- This is the end fitting of a small actuator's rod, to which the customer screws a tool.
- Datum: the rod's end face, on its axis. The rod is 15.96 mm outside. Inside it has an M14 × 1 thread 11.5 mm deep, then a plain 12.7 mm seat from 12.8 to 18 mm deep.
- Tool side: M5 female thread, 10 mm deep. The fitting may stand at most 10 mm ahead of the datum.
- A bush of 16 mm bore is slid over the fitting during assembly.
- Loads: 100 N push and pull. It is tightened into the rod with 4 N·m, and must be held by a spanner whenever a tool is fitted, without gripping the rod.
- Dry room; copper and zinc are barred, also as plating layers.
- Quantity: 4,000 a year.

Nearly every surface is round, so the fitting is turned from free-cutting steel and nickel plated with no copper layer beneath.

The head is 15.8 mm in diameter, so the 16 mm bush passes over it. It is only 8 mm long, because the M5 thread runs on into the spigot behind it. Four milled flats, 14 mm across and 6.5 mm long, take a common spanner from either direction and keep tools off the rod's surface.

The spigot has 7.5 mm of M14 × 1 thread. A 2 mm wide relief at the shoulder lets the head seat flat. Past the thread, a 12.68 mm pilot enters the rod's 12.7 mm seat and sets the fitting true to the axis. The relief's 12.5 mm neck, less the M5 hole, leaves about 103 mm². Tightening pulls on it with about 4 / (0.2 × 0.014) = 1,430 N, or 14 MPa; the 100 N load adds at most 1 MPa.

CAD program (FreeCAD, mm):

```python
"""Socket. z = 0 is the head's face on the tool side, and z runs into the rod; the datum, the rod's end face, lies at z = 8."""

import math
import FreeCAD as App
import Part
from FreeCAD import Vector

PITCH = {2.5: 0.45, 3: 0.5, 4: 0.7, 5: 0.8}  # ISO metric coarse
LEAD_IN = 0.3
DRILL_POINT = 118
SLIP = 0.02  # least play of a turned piece in its seat: with h7 it makes an f7 fit
ROD_D = 16
ROD_THREAD = 14
ROD_SEAT_D = 12.7
SOCKET_HEAD = 8
SOCKET_FLATS = 14
SOCKET_FLAT_L = 6.5
SOCKET_TAP, SOCKET_TAP_L = 5, 10  # depth
SPIGOT_L, SPIGOT_THREAD_L, RELIEF_W, RELIEF_DEPTH = 17, 9.5, 2, 0.75


def tan(degrees):
    return math.tan(math.radians(degrees))


def half_section(outline):
    """The face to revolve about z, from (diameter, z) corners."""
    points = [Vector(d / 2, 0, z) for d, z in outline]
    return Part.Face(Part.makePolygon(points + points[:1]))


def drill_depth(d, depth):
    """How deep the full diameter of the tap drill goes under a thread of that depth."""
    return depth + 3 * PITCH[d]


def blind_hole(d, depth, drill, drilled):
    """A tapped or reamed hole from z = 0 upward, with the drill and its point beyond it."""
    hole = Part.makeCylinder(d / 2, depth)
    bore = Part.makeCylinder(drill / 2, drilled)
    point = Part.makeCone(drill / 2, 0, drill / 2 / tan(DRILL_POINT / 2), Vector(0, 0, drilled))
    return hole.multiFuse([bore, point]).removeSplitter()


def tapped_hole(d, depth):
    return blind_hole(d, depth, d - PITCH[d], drill_depth(d, depth))


SPIGOT_PILOT_D = ROD_SEAT_D - SLIP


def spigot_outline(shoulder, way):
    """The M14 x 1 spigot that screws into the rod, from its plain pilot to the shoulder; way is where the tip lies."""
    neck = ROD_THREAD - 2 * RELIEF_DEPTH
    steps = [(SPIGOT_PILOT_D - 2 * LEAD_IN, SPIGOT_L), (SPIGOT_PILOT_D, SPIGOT_L - LEAD_IN), (SPIGOT_PILOT_D, SPIGOT_THREAD_L + (ROD_THREAD - SPIGOT_PILOT_D) / 2),
             (ROD_THREAD, SPIGOT_THREAD_L), (ROD_THREAD, RELIEF_W), (neck, RELIEF_W), (neck, 0)]
    return [(d, shoulder + way * along) for d, along in steps]


SOCKET_D, SOCKET_EDGE = ROD_D - 0.2, 0.5
SOCKET_L = SOCKET_HEAD + SPIGOT_L
SOCKET_OUTLINE = [(SOCKET_D - 2 * SOCKET_EDGE, 0), (SOCKET_D, SOCKET_EDGE), (SOCKET_D, SOCKET_HEAD), *spigot_outline(SOCKET_HEAD, 1)[::-1]]

socket = half_section([(0, 0), *SOCKET_OUTLINE, (0, SOCKET_L)]).revolve(Vector(0, 0, 0), Vector(0, 0, 1), 360)

square = Part.makeBox(SOCKET_FLATS, SOCKET_FLATS, SOCKET_FLAT_L, Vector(-SOCKET_FLATS / 2, -SOCKET_FLATS / 2, 0))
socket = socket.cut(Part.makeCylinder(ROD_D, SOCKET_FLAT_L).cut(square))

socket = socket.cut(tapped_hole(SOCKET_TAP, SOCKET_TAP_L))
socket = socket.cut(Part.makeCone(SOCKET_TAP / 2 + LEAD_IN, SOCKET_TAP / 2 - LEAD_IN, 2 * LEAD_IN))

result = socket
Part.show(result)
```
